The forks of a pallet truck hang on a carriage that slides 120 mm up and down behind the body. This is its main shell, to which shelves, a 19 mm heel plate and the lugs below are welded. Datum: the guide columns' plane (y = 0, rearward positive) and the forks' underside (z = 0), forks raised.

- Keep inside a fixed guard: x = ±302, y = 55.
- Clear the body's rear face at y = −39, a fixed ledge that reaches y = 35.5, and fittings at z = 622.
- Hold the outer ends of two 25 mm shafts at y = 0, z = 72, near x = ±293; up to 16 kN each.
- Pass lug tabs 19 × 56 at x = ±168, z = 94.
- Pass push rods at x = ±190: 38 wide, up to z = 50. Beside each, at x = ±160, z = 35, pass a 4 mm sensor lead.
- Pass a 12 mm sensor, with 2 mm free all round, at (0, 30); hold M4 cable clips at (±110, 124) and (80, 95).
- 200 a year.

Rear wall and two side cheeks can be one sheet with two folds, which saves two long corner welds and the distortion they bring. I use 9.53 mm S235, laser-cut with its slots, and folded to a 12 mm inside radius.

The U is 596 mm wide, so it runs 4 mm inside the guard on each side and behind. Its inner face passes 6 mm behind the ledge, and the cheeks end 5 mm short of the body. It is 607 mm high, which spreads the guide bushes well apart and leaves 15 mm under the fittings above.

In each cheek the shaft bears on 25 × 9.53 mm: 16 kN gives 67 MPa. These holes are reamed after welding, in line with the inner lugs, because the heat would pull them out of line. The slots for the lugs' tabs have 0.1 mm of gap all round. The rod openings are 76 mm wide and run out through the lower edge.

The model, in build123d:

```python
"""Carriage. The origin lies on the floor, 274 ahead of the columns' plane and 148 below the forks' underside."""

from build123d import *

def pair(a, b):
    return [(-a, b), (a, b)]


T2 = 2.28
T3 = 3.04
T5 = 4.76
T6 = 6.35
T8 = 7.94
T10 = 9.53
T19 = 19.05
BEND_R = {T2: 2.5, T3: 3.5, T5: 6, T6: 8, T8: 10, T10: 12}  # inside radii on the brake
SEAM = 0.1  # fit-up gap beside a welded plate
FORK_TOP = 208
FORK_X = 190
FORK_DEEP = 60
HEEL = 325
CARRIAGE_HALF, CARRIAGE_Y, CARRIAGE_TOP = 298, 240, 755
HEEL_IN = HEEL - T10
ROD_WAY = (76, FORK_DEEP - T6 - 1)
HEEL_CLIPS = [*pair(110, 272), (80, 243)]
COLUMN_Y = 274
CRANK = (COLUMN_Y, 220)
SHAFT_D = 25
CRANK_FLANGE = 2.5
LINK_X = 276
CRANK_X, CRANK_LONG = (FORK_X + LINK_X) / 2, LINK_X - FORK_X + T19  # each side has its own bell crank, with a bush under each arm
CRANK_LUG_X, CRANK_TAB, CRANK_TAB_Z = CRANK_X - CRANK_LONG / 2 - CRANK_FLANGE - 0.4 - T19 / 2, 56, 242
FLAP_SWITCH_Z = 178


def top(z):
    return Plane.XY.offset(z)


def front(y):
    return Plane.XZ.offset(-y)


def side(x):
    return Plane.YZ.offset(x)


def on(plane, points=((0, 0),), under=False):
    """Places on a plane, their z along its normal, or against it."""
    return [plane.location * Pos(*point) * Rot(180 * under, 0, 0) for point in points]


def flanks(x, points):
    """Places on the two faces at -x and x, their z outward."""
    return [*on(side(-x), points, True), *on(side(x), points)]


def outline(plane, corners):
    """A sketch of a polygon; a corner's third number is its radius."""
    with BuildSketch(plane) as sketch:
        Polygon(*(c[:2] for c in corners), align=None)
        for x, y, r in (c for c in corners if len(c) == 3):
            fillet(sketch.vertices().sort_by_distance((x, y, 0))[0], r)
    return sketch.sketch


def pad(plane, wide, high, r=0, points=((0, 0),)):
    """A sketch of rectangles with round corners."""
    with BuildSketch(plane) as sketch, Locations(*points):
        RectangleRounded(wide, high, r) if r else Rectangle(wide, high)
    return sketch.sketch


def folded(plane, corners, t, r=None):
    """A sketch of a bent sheet's section: one face runs through the corners, and the metal lies to its left."""
    r, points = r or BEND_R[t], [Vector(*c) for c in corners]
    ways = [(b - a).normalized() for a, b in zip(points, points[1:])]
    near, far = [], []
    for point, a, b in zip(points, ways[:1] + ways, ways + ways[-1:]):
        other, turn = point + Vector(-a.Y - b.Y, a.X + b.X) * (t / (1 + a.dot(b))), a.cross(b).Z
        radii = ((), ()) if abs(turn) < 1e-9 else ((r + t,), (r,)) if turn > 0 else ((r,), (r + t,))
        near.append((point.X, point.Y, *radii[0]))
        far.append((other.X, other.Y, *radii[1]))
    return outline(plane, near + far[::-1])


def cut(sketch, depth=1000, both=True):
    extrude(sketch, amount=depth, both=both, mode=Mode.SUBTRACT)


def holes(places, d, depth):
    with Locations(*places):
        Cylinder(d / 2, depth, align=(Align.CENTER, Align.CENTER, Align.MAX), mode=Mode.SUBTRACT)


def crank_slots(plane):
    return pad(plane, T19 + 2 * SEAM, CRANK_TAB + 2 * SEAM, points=pair(CRANK_LUG_X, CRANK_TAB_Z))


low = FORK_TOP - FORK_DEEP
with BuildPart() as part:
    extrude(folded(top(low), [(CARRIAGE_HALF, CARRIAGE_Y), (CARRIAGE_HALF, HEEL), (-CARRIAGE_HALF, HEEL), (-CARRIAGE_HALF, CARRIAGE_Y)], T10), amount=CARRIAGE_TOP - low)
    cut(pad(front(HEEL), ROD_WAY[0], 2 * ROD_WAY[1], 6, pair(FORK_X, low)), T10)
    cut(crank_slots(front(HEEL)), T10)
    holes(flanks(CARRIAGE_HALF, [CRANK]), SHAFT_D, T10)
    holes(on(front(HEEL_IN), HEEL_CLIPS), 4, T10)
    holes(on(front(HEEL_IN), [(0, FLAP_SWITCH_Z)]), 16, T10)

result = part.part
```
